Drinks get spilled on this robot, and some will run into the slot that its lidar looks through. Below the slot's floor are live boards. Stop the liquid at the two openings there.

Measure from the lidar's axis. Its round head is 54 across. A round cable duct, 34 across, stands 64 behind it. Both pass through a metal plate and, 5 above that, a 2 mm plastic sheet. The sheet is screwed down on standoffs; the nearest are 7 across, at 44 to each side and 22 behind the axis. The plate's hole for the lidar is 58 wide, and the sheet's holes are 58 and 36. Your part goes in from above before the sheet does. It must not rise past the sheet, where the lidar looks out. Nothing moves. 150 a year.

The job is to fill a 5 mm gap round two cylinders, and a soft flat ring does that with no fixing but its own adhesive. I use closed-cell foam, because open cells would soak up the drink and pass it on. It is cut by laser, so 150 a year need no die.

The foam is 7 thick, so the sheet squeezes it by 2 at most, nearly a third. Even a soft grade then pushes back with about 15 kPa, which is 60 N over the 40 cm² under the sheet. Between its screws the 2 mm sheet bows up under that, by a millimetre or so, and the squeeze is less there. The foam follows it and still seals against both faces, for a spill a few millimetres deep presses with less than 0.1 kPa. Order a soft grade: a firm one would bow the sheet more. The holes are 53.4 and 33.4, 0.6 under the lidar and the duct, so it grips them too.

One piece serves both openings: an oblong 124 by 70, with 20.6 of foam between the holes. Its rim is 8 wide round the lidar's front. Of that, 6 lies on metal outside the 58 hole. At 35 from the centre line its sides stay 5 clear of the standoffs.

The part in FreeCAD (millimetres):

```python
"""Gap seal. Closed-cell foam, squeezed between middle plate and slot liner: it keeps spills from the holes of lidar and duct.

Drawn from the robot's centre, with its front toward -y: the lidar's axis is at y = -182, and z = 0 is the top of the metal plate."""

import FreeCAD as App
import Part
from FreeCAD import Vector

DUCT_AT = (0, -118)
DUCT_D = 34
GAP_SEAL_T = 7
GAP_SEAL_W = 8
SEAL_TIGHT = 0.3
LIDAR_Y = -182
LIDAR_HEAD = 54

front, back = LIDAR_Y - LIDAR_HEAD / 2 - GAP_SEAL_W, DUCT_AT[1] + DUCT_D / 2 + GAP_SEAL_W
r = LIDAR_HEAD / 2 + GAP_SEAL_W
outline = Part.Wire([
    Part.LineSegment(Vector(r, front + r, 0), Vector(r, back - r, 0)).toShape(),
    Part.Arc(Vector(r, back - r, 0), Vector(0, back, 0), Vector(-r, back - r, 0)).toShape(),
    Part.LineSegment(Vector(-r, back - r, 0), Vector(-r, front + r, 0)).toShape(),
    Part.Arc(Vector(-r, front + r, 0), Vector(0, front, 0), Vector(r, front + r, 0)).toShape(),
])
seal = Part.Face(outline).extrude(Vector(0, 0, GAP_SEAL_T))
for spot, d in (((0, LIDAR_Y), LIDAR_HEAD), (DUCT_AT, DUCT_D)):
    seal = seal.cut(Part.makeCylinder(d / 2 - SEAL_TIGHT, GAP_SEAL_T + 2, Vector(*spot, -1)))

result = seal
Part.show(result)
```
